An emergency stop and a main switch share a bought box on top of a tubular push handle. This piece is the seat between box and handle. Datum: the point on the tube's centreline below the box's centre; x along the tube, y away from the machine.

- Handle: steel tube, 25.4 mm across, curved to a 235 mm radius, touching from below.
- Box: 106 × 68 mm, with 4.5 mm floor holes for M4 at (26, 15) and (-26, -15) mm.
- A steel conduit, 11.1 mm outside, comes up at (0, -25) mm and must pass into the box.
- Load: a 250 N blow on the stop, taken at the box's edge, 34 mm from the tube's centreline.
- Room: 120 × 80 mm.
- 300 a year; wiped daily.

A round tube gives a flat box nothing to sit on, so a flat plate is welded to the tube. It is mild steel, like the tube and the conduit that it joins.

At 4.76 mm thick it holds nearly seven turns of an M4 thread, so the box screws straight down with no nuts to hold under a curved handle. The same thickness is ample for the blow: 250 N at 34 mm gives 8.5 N m, and 8,500 / (104 × 4.76² / 6) = 22 MPa.

The outline is 104 × 72 mm with 8 mm corners, so it backs nearly all of the box's floor. The conduit passes through an 11.4 mm hole, a 0.3 mm fit that can be welded and still lets the parts be lined up. Everything is flat and cut in one go by laser; then the outline's edges are broken and the two threads are added. The plate stands out 2 mm past the box at front and back, where a sharp laser-cut edge would meet the hands that push and wipe: so the outline has a 0.5 mm chamfer all round, above and below, made before the plate is welded on. Bare mild steel would rust under daily wiping, so the plate is painted with the handle after welding, its threads plugged.

The part in OpenSCAD (millimetres):

```openscad
// Control plate. Lies on the rear of the handle and carries the box of the stop button and the main switch.
// x and y are the brief's; z = 0 is the plate's underside, 12.7 above the tube's centreline

$fn = 96;

PLATE = 4.76;
EDGE = 0.5;  // chamfer of the outline, which hands meet
HANDLE_R = 235;
CONDUIT_HOLE = 11.4;
CONDUIT_TO = 210;
CONTROL_PLATE = [104, 72, 8];  // length, width, corner radius
eps = 0.01;

// Places on a pitch circle.
module circle_of(count, r, start = 0) {
    for (k = [0 : count - 1])
        rotate([0, 0, start + 360 * k / count])
            translate([r, 0, 0])
                children();
}

// Round hole through the plate.
module hole(d) {
    translate([0, 0, -eps])
        cylinder(d = d, h = PLATE + 2 * eps);
}

// Rounded plate, chamfered along both outer edges.
module blank(size, h, edge) {
    r = size[2];
    hull()
        for (x = [-1, 1], y = [-1, 1])
            translate([x * (size[0] / 2 - r), y * (size[1] / 2 - r), 0]) {
                cylinder(r = r - edge, h = h);
                translate([0, 0, edge])
                    cylinder(r = r, h = h - 2 * edge);
            }
}

difference() {
    blank(CONTROL_PLATE, PLATE, EDGE);
    circle_of(2, 30, start = 30)
        hole(4);
    translate([0, CONDUIT_TO - HANDLE_R, 0])
        hole(CONDUIT_HOLE);
}
```
